Under the deck of a mobile plastering robot, cross-members carry the platform's jack legs; 72 are needed a year. Measured from the member's front end, two deck beams lie on top of it, with 10 mm slots for M8 nuts at 26.2, 251.2 and 296.2 mm. Four of the six members in a machine use the first and last slot. The other two sit 45 mm further back under the same beams, and there only the rear beam's outermost slot is used, at 251.2 mm. Leg plates bolt against the vertical sides with M8 screws in two rows 45 mm apart, at places between 50 and 709 mm. On four members a cheek plate closes the front end with two M8 screws, 45 mm apart vertically. On one member a cable chain hangs from two M6 nuts in the underside slot, at 92.7 and 322.7 mm. The foot load that bends a member most is 2.7 kN upward, 804 mm from the front end. The place is splashed with water and plaster.

The leg plates need nuts in two rows, 45 mm apart, at many places. A 45 x 90 slotted profile stood on edge gives exactly that without drilling its sides. It is aluminium 6063-T6, sawn to 728 mm, which leaves 19 mm behind the last leg screw.

Three vertical holes serve all six positions, so there is one drilling jig and one spare part. Each is counterbored 20 mm deep from below. The M8 heads then lie 12 mm deep, out of the way of slot nuts, and an 80 mm screw ends in the beam's nut.

The foot load bends the member most at the rear beam: 2.7 kN × 0.508 m = 1,370 N m. The drilled section has about 25 cm³, so it sees 55 MPa, well under the alloy's yield. The two core bores at the front end are tapped M8, 28 mm deep, for the cheek plate.

The model, in FreeCAD:

```python
"""Bearer. The origin is at its middle: the front end is at y = -364, and z points up."""

import FreeCAD as App
import Part
from FreeCAD import Vector

GRID, SLOT_W, SLOT_LIP, SLOT_DEPTH, CORE_D = 45, 10, 4.5, 12.5, 6.8  # 45 series profile, 10 mm slot
HALF = GRID / 2
PLATE = 6.35
BEAM_Y = 135
END_Y0 = -145
BEARER_Y0, BEARER_L = END_Y0 + PLATE, 728
Y, Z = Vector(0, 1, 0), Vector(0, 0, 1)
CLEAR, HEAD_ROOM = 9, 14
SUNK_DEEP, END_THREAD = 20, 28  # M8 heads lie 12 mm deep to clear slot nuts
BEARER_YC = BEARER_Y0 + BEARER_L / 2


def turn(p, quarter):
    x, z = p
    return [(x, z), (-z, x), (-x, -z), (z, -x)][quarter]


def profile_points():
    """Outline and voids of a profile of 1 x 2 cells."""
    slot = [(SLOT_W / 2, 0), (SLOT_W / 2, SLOT_LIP), (SLOT_W, SLOT_LIP), (SLOT_W, 7.5), (SLOT_W / 2, SLOT_DEPTH)]
    slot = [(-s, d) for s, d in slot] + slot[::-1]
    rim, voids = [], []
    for quarter, (n, m) in enumerate([(1, 2), (2, 1)] * 2):
        u, v = n * HALF, m * HALF
        cells = [GRID * (k - (n - 1) / 2) for k in range(n)]
        side = [(1.5 - u, -v)] + [(c + s, d - v) for c in cells for s, d in slot] + [(u - 1.5, -v)]
        rim += [turn(p, quarter) for p in side]
        void = [(2 - u, 2 - v), (10 - u, 2 - v), (10 - u, 10 - v), (2 - u, 10 - v)]
        voids.append([turn(p, quarter) for p in void])
    voids.append([(-19.5, -10), (19.5, -10), (19.5, 10), (-19.5, 10)])
    return rim, voids


def pad(points):
    """Extrudes an (x, z) outline over the length of the bearer."""
    wire = Part.makePolygon([Vector(x, -BEARER_L / 2, z) for x, z in points + points[:1]])
    return Part.Face(wire).extrude(Y * BEARER_L)


rim, voids = profile_points()
bearer = pad(rim)
for void in voids:
    bearer = bearer.cut(pad(void))

for z in (-HALF, HALF):
    end = Vector(0, -BEARER_L / 2, z)
    bearer = bearer.cut(Part.makeCylinder(CORE_D / 2, BEARER_L, end, Y))
    bearer = bearer.cut(Part.makeCylinder(8 / 2, END_THREAD, end, Y))

for y in (HALF - BEAM_Y, BEAM_Y - HALF, BEAM_Y + HALF):
    at = Vector(0, y - BEARER_YC, -GRID)
    bearer = bearer.cut(Part.makeCylinder(CLEAR / 2, 2 * GRID, at, Z))
    bearer = bearer.cut(Part.makeCylinder(HEAD_ROOM / 2, SUNK_DEEP, at, Z))

result = bearer.removeSplitter()
Part.show(result)
```
